The sensors in a robot's head need a floor to stand on. It rests on the two upper ends of an open face frame and lies inside the rim of a domed cap.

- Datum: the lidar's axis; x forward, y to the side.
- Face frame: M4 threads at (43, ±53).
- Sensor bracket: M3-size screws from below at (±21, ±39).
- Cap: the same at (-40, ±32) and (0, ±54). Inside its rim there is room from x -56 to 86 and y ±61.6, with rounded corners.
- The lidar looks down through the floor with a dome of 44 diameter.
- The camera, 90 wide, dips past the floor from x 48 forward.
- Leads of 3 mm pass down near (33.5, ±54.5), two on one side and one on the other.
- Load: 0.5 kg, centred at x 10, at 3 g with each footfall.
- 150 a year.

Everything here is a hole or an edge in one plane, so a flat blank cut by laser does the job without bending or milling.

The plate hangs back from two screws at its front. The load is 0.5 x 3 x 9.81 = 15 N, 33 mm behind them: 0.49 N m. Between the notch for the leads and the cut for the camera, only 11 mm of plate joins each screw to the rest. If these two necks did all the bending, 4 mm of thickness would see 0.49 / 59 mm³ = 8 MPa. Strength is no issue in 7075-T6; the thickness is there to keep the lidar from nodding.

The outline is widest, 122 mm, beside the lidar, and narrows to the back to follow the cap. A 50 mm hole leaves 3 mm round the dome. The front edge is cut back over a width of 92 for the camera, and a notch 7 wide in each flank takes two leads side by side. Ten clearance holes complete it.

The model, in FreeCAD:

```python
"""Crown plate. The lidar's axis stands at x = 35, y = 0; the plate's underside lies at z = 684."""

import math
import FreeCAD as App
import Part
from FreeCAD import Vector

CLEARANCE = {2.5: 2.9, 3: 3.4, 4: 4.5, 5: 5.5, 6: 6.6}  # ISO 273 medium

LOOP_BACK = 66
CROWN_Z, CROWN_THICK = 684, 4  # the plate under the cap
LOOP_SCREWS = [(LOOP_BACK + 12, way * 53) for way in (1, -1)]
CAP_SCREWS = [(x, way * y) for x, y in ((-5, 32), (35, 54)) for way in (1, -1)]
LIDAR_X = 35
LIDAR_DOME = 22
BRACKET_SCREWS = [(x, way * 39) for x in (14, 56) for way in (1, -1)]


def belt(circles, z):
    """The face at height z inside a belt that runs anticlockwise round circles (x, y, radius)."""
    runs, edges = [], []
    for (ax, ay, ra), (bx, by, rb) in zip(circles, circles[1:] + circles[:1]):
        angle = math.atan2(by - ay, bx - ax) - math.acos((ra - rb) / math.hypot(bx - ax, by - ay))
        out = Vector(math.cos(angle), math.sin(angle), 0)
        runs.append((Vector(ax, ay, z) + out * ra, Vector(bx, by, z) + out * rb))
    for (x, y, r), before, run in zip(circles, runs[-1:] + runs[:-1], runs):
        centre = Vector(x, y, z)
        middle = (before[1] - centre) + (run[0] - centre)
        middle.normalize()
        edges.append(Part.Arc(before[1], centre + middle * r, run[0]).toShape())
        edges.append(Part.LineSegment(*run).toShape())
    return Part.Face(Part.Wire(edges))


def oblong(x0, x1, y0, y1, radius):
    """A block through the plate with rounded upright edges."""
    block = Part.makeBox(x1 - x0, abs(y1 - y0), CROWN_THICK, Vector(x0, min(y0, y1), CROWN_Z))
    upright = [e for e in block.Edges if e.BoundBox.ZLength > CROWN_THICK / 2]
    return block.makeFillet(radius, upright)


def disc(x, y, radius):
    """A cylinder through the plate."""
    return Part.makeCylinder(radius, CROWN_THICK, Vector(x, y, CROWN_Z))


def cleared(spots, size):
    """Clearance holes."""
    return [disc(x, y, CLEARANCE[size] / 2) for x, y in spots]


plate = belt([(6, 20, 24), (6, -20, 24), (35, -40, 21), (76, -51, 8), (76, 51, 8), (35, 40, 21)], CROWN_Z)
plate = plate.extrude(Vector(0, 0, CROWN_THICK))

cuts = [disc(LIDAR_X, 0, LIDAR_DOME + 3)]
cuts.append(oblong(80, 100, -46, 46, 3.2))  # clears the camera
for way in (1, -1):
    cuts.append(oblong(LOOP_BACK - 1, LOOP_BACK + 6, way * 50, way * 70, 3.2))  # for a cable
cuts += cleared(CAP_SCREWS + BRACKET_SCREWS, 3)
cuts += cleared(LOOP_SCREWS, 4)

result = plate.cut(cuts)
Part.show(result)
```
